- 160 a year, for the caster mounts of an indoor cart.
- The post ties two flat steel springs to one of two plates that face each other 9 mm apart. It stands on one plate and must stay clear of the other, which can come slightly nearer under load.
- Springs: 0.5 mm thick, with 7.1 mm holes in 10 mm round pads. Measured from the plate the post stands on, they lie at 1 to 1.5 mm and at 7.5 to 8 mm.
- They must be held without any play, for good.
- An M4 bolt comes through the plate along the post's axis. In half the places it runs right through the post and on through the other plate.
- Load: about 115 N sideways from each spring, in opposite directions.

Play at the springs would spoil the guiding, so the post is riveted to them. It is turned from 304 bar, which is ductile enough to upset; free-cutting 303 is more likely to crack.

A 9 mm body, 6 mm long, sets the springs' distance. Spigots of 7 mm pass through their holes, and the ends are upset to 8.5 mm heads. The blank therefore has longer spigots than the finished post, and a screw in the thread supports the bore during riveting.

The head on the standing side is 1 mm thick and fills the space to the plate. The other is 0.5 mm, so the post is 8.5 mm long and ends 0.5 mm short of the second plate. The M4 thread runs right through, since some bolts must pass.

Each spring bears on its spigot with 115 N / (7 x 0.5 mm) = 33 MPa.

The model, in build123d:

```python
"""Leaf post."""

from build123d import *

ON_FACE = (Align.CENTER, Align.CENTER, Align.MIN)
UNDER_FACE = (Align.CENTER, Align.CENTER, Align.MAX)
CELL_T = 5
BUTTON_H = 4
CELL_GAP = CELL_T + BUTTON_H
LEAF_T = 0.5
STAY_D, STAY_SPIGOT_D, STAY_HEAD_D = 9, 7, 8.5  # the leaves' posts
STAY_FOOT, STAY_HEAD = 1, 0.5  # upset ends; a post stands on the thick one, and the thin one stays clear of the other plate
STAY_L = CELL_GAP - STAY_FOOT + STAY_HEAD
LEAF_Z = (STAY_FOOT, CELL_GAP - STAY_FOOT - LEAF_T)

with BuildPart() as post:
    Cylinder(STAY_SPIGOT_D / 2, STAY_L, align=ON_FACE)
    with Locations((0, 0, CELL_GAP / 2)):
        Cylinder(STAY_D / 2, LEAF_Z[1] - LEAF_Z[0] - LEAF_T)
    Cylinder(STAY_HEAD_D / 2, STAY_FOOT, align=ON_FACE)
    with Locations((0, 0, STAY_L)):
        Cylinder(STAY_HEAD_D / 2, STAY_HEAD, align=UNDER_FACE)
    Hole(2)

result = post.part
```
